This is the cylinder body of an air ram that works a syringe. Datum: bore axis at the front face, y rearward, z up.

A 20 mm piston travels 60 mm, its crown starting at y 10. The front cap has a 22 × 8 mm spigot; the gland at y 110 has a 20 × 12 mm one. Each takes four M3 on a 30 mm circle at 45°. M5 air fittings sit at y 10, z 0: the one at x 24 feeds the cap end, the one at x −24 the rod end. Below, a 48.2 mm wide seat at z −22 has M4 screws at x ±17, y 22 and 88. Above, a valve at z 42 spans y 4 to 50 (M3 at y 10, 44); a tie plate at z 36 has M4 at x −14, y 62 and 100. An oil damper, 12 × 84 mm, M14 × 1, enters from behind at x 14.5, z 27. Position switches, 6 mm high, go at y 32 and 90 on the +x side, each held by an M3 screw at z 13. 4.8 bar, proof 14. 20 yearly.

Both air fittings are at the front, yet one must feed the far end. I drill that path inside the body: from the port at x −24 to a riser, up to a 5 mm gallery at z 27, back, and down into the bore at y 95, just ahead of the gland. Plugs close the open drillings.

The body is milled from 6061-T6 bar, 48 × 110 mm, with the bore reamed through and anodised. The first 13 mm of bore is opened to 22 mm. The piston's seal then goes in past the cap-end port without being cut, and air can get round the piston when it is home.

An 8 mm deep pocket on the +x side sinks the switches and brings them near the piston's magnet. It leaves 6 mm of wall: at 14 bar, 1.4 × 10 / 6 = 2.3 MPa. The damper's 13 mm hole lies beside the gallery with at least 4.2 mm between them.

CAD program (build123d, mm):

```python
"""Drive body left."""

import math
from build123d import *

UP, DOWN, FRONT, REAR, LEFT, RIGHT = (0, 0, 1), (0, 0, -1), (0, -1, 0), (0, 1, 0), (-1, 0, 0), (1, 0, 0)
SIDES = (-1, 1)
HANGING = (Align.CENTER, Align.CENTER, Align.MAX)
BEHIND = (Align.CENTER, Align.MIN, Align.MIN)
PITCH = {2.5: 0.45, 3: 0.5, 4: 0.7, 5: 0.8, 6: 1.0, 6.35: 0.907, 8: 1.25, 14: 1.0}  # 6.35 is 1/4-28 UNF; 14 is fine
CORE = {3: 2.5, 4: 3.3, 5: 4.2, 6: 5.0, 6.35: 5.5, 8: 6.8, 14: 13}
DRILL_POINT = 118
BODY_W, BODY_L, BODY_UNDER, HEAD_L, HEAD_TOP, TAIL_TOP, HEAD_R = 48, 110, 22, 50, 42, 36, 5
BORE = 20
PORT_Y, PORT_DEPTH = 10, 5.5
GALLERY_D, GALLERY_Z, RISER_X, ROD_PORT_Y = 5, 27, 16, 95  # open air way to the rod side
SCREW_PLUG_THREAD, SCREW_PLUG_CORE, SCREW_PLUG_L = 8, 7, 8  # M8 x 1, DIN 908
DAMPER_X = 14.5
DAMPER_Z = 27
DAMPER_L = 84
DAMPER_THREAD = 14
DAMPER_THREAD_L = 8
REED_POCKET, REED_POCKET_AT, REED_Y, REED_SCREW_Z = (82, 26, 8), (61, 6), (32, 90), 13
BODY_SCREWS = [(x, y) for x in (-17, 17) for y in (22, 88)]
DECK_SCREWS = [(14, 62), (14, 100)]
CAP_PCD = 30
CAP_SEAT, CAP_SEAT_L = 22, 13  # wider than the bore, so that the piston's seal goes in past the port
DRIVE_VALVE_Y = 27
DRIVE_VALVE_SCREW = 17
CONE = math.tan(math.radians(90 - DRILL_POINT / 2))


def at(point, way, x=None):
    """A place whose z axis points out of a face."""
    return Plane(point, x_dir=x, z_dir=way).location


def turned(*outline):
    """The half section, as (diameter, z), of a round piece."""
    with BuildSketch(Plane.XZ) as half:
        Polygon(*[(d / 2, z) for d, z in outline], align=None)
    return half.sketch


def drilled(d, depth):
    """A blind hole that ends in the drill's point."""
    with BuildPart() as drill:
        revolve(turned((0, 0), (0, -depth - d / 2 * CONE), (d, -depth), (d, 0)), Axis.Z)
    add(drill.part, mode=Mode.SUBTRACT)


def bored(d, depth):
    """A hole with a flat floor."""
    Cylinder(d / 2, depth, align=HANGING, mode=Mode.SUBTRACT)


def tapped(d, depth):
    """A blind thread, drilled two and a half pitches deeper."""
    drilled(CORE[d], depth + 2.5 * PITCH[d])
    bored(d, depth)


def lead_in(d, size):
    Cone(d / 2 - 0.1, d / 2 + size, size + 0.1, align=HANGING, mode=Mode.SUBTRACT)


CAP_SCREWS = [(CAP_PCD / 2 * math.cos(math.radians(a)), CAP_PCD / 2 * math.sin(math.radians(a))) for a in (45, 135, 225, 315)]
REED_FLOOR = BODY_W / 2 - REED_POCKET[2]


def make_drive_body_right():
    """The mirror image of this part, turned over at the end. Here the port at -x feeds the cap side. The one at +x leads up and along the gallery to the rod side. The damper lies beside the gallery."""
    with BuildPart() as body:
        with Locations((0, 0, -BODY_UNDER)):
            Box(BODY_W, BODY_L, BODY_UNDER + TAIL_TOP, align=BEHIND)
            Box(BODY_W, HEAD_L, BODY_UNDER + HEAD_TOP, align=BEHIND)
        fillet(body.edges().filter_by(Axis.Y).group_by(Axis.Z)[-1], HEAD_R)
        with BuildSketch(Plane.YZ.offset(-BODY_W / 2)):  # brings the reed switches near the magnet
            with Locations(REED_POCKET_AT):
                RectangleRounded(*REED_POCKET[:2], 4.5)
        extrude(amount=REED_POCKET[2], mode=Mode.SUBTRACT)
        with Locations(at((0, 0, 0), FRONT)):
            bored(BORE, BODY_L)
            bored(CAP_SEAT, CAP_SEAT_L)
            lead_in(CAP_SEAT, 0.8)
        with Locations(at((0, CAP_SEAT_L, 0), FRONT), at((0, BODY_L, 0), REAR)):
            lead_in(BORE, 0.8)
        for y, way in ((0, FRONT), (BODY_L, REAR)):
            with Locations(*[at((x, y, z), way) for x, z in CAP_SCREWS]):
                tapped(3, 6.5)
        with Locations(at((0, 0, GALLERY_Z), FRONT)):
            bored(GALLERY_D, BODY_L)
            drilled(SCREW_PLUG_CORE, SCREW_PLUG_L + 7)
            bored(SCREW_PLUG_THREAD, SCREW_PLUG_L + 2)
        with Locations(at((0, BODY_L, GALLERY_Z), REAR)):
            bored(6, 7.5)
        with Locations(at((-DAMPER_X, BODY_L, DAMPER_Z), REAR)):
            drilled(CORE[DAMPER_THREAD], DAMPER_L + 1)
            bored(DAMPER_THREAD, DAMPER_THREAD_L + 2)
            lead_in(DAMPER_THREAD, 0.3)
        for point, way, depth in (((-BODY_W / 2, PORT_Y, 0), LEFT, BODY_W / 2 - 7), ((BODY_W / 2, PORT_Y, 0), RIGHT, BODY_W / 2 - RISER_X)):
            with Locations(at(point, way)):
                drilled(CORE[5], depth)
                bored(5, PORT_DEPTH)
        for point, way, depth in (((RISER_X, PORT_Y, HEAD_TOP), UP, HEAD_TOP + 1), ((BODY_W / 2, PORT_Y, GALLERY_Z), RIGHT, BODY_W / 2 - 1),
                                  ((0, ROD_PORT_Y, TAIL_TOP), UP, TAIL_TOP - 7)):  # drillings that plugs close
            with Locations(at(point, way)):
                drilled(CORE[5], depth)
                bored(5, PORT_DEPTH)
        with Locations(*[(0, DRIVE_VALVE_Y + s * DRIVE_VALVE_SCREW, HEAD_TOP) for s in SIDES],
                       *[at((-REED_FLOOR, y, REED_SCREW_Z), LEFT) for y in REED_Y]):
            tapped(3, 7)
        with Locations(*[(x, y, TAIL_TOP) for x, y in DECK_SCREWS], *[at((x, y, -BODY_UNDER), DOWN) for x, y in BODY_SCREWS]):
            tapped(4, 8.5)
    return body.part


with BuildPart() as body:
    add(make_drive_body_right())
    mirror(about=Plane.YZ, mode=Mode.REPLACE)

result = body.part
```
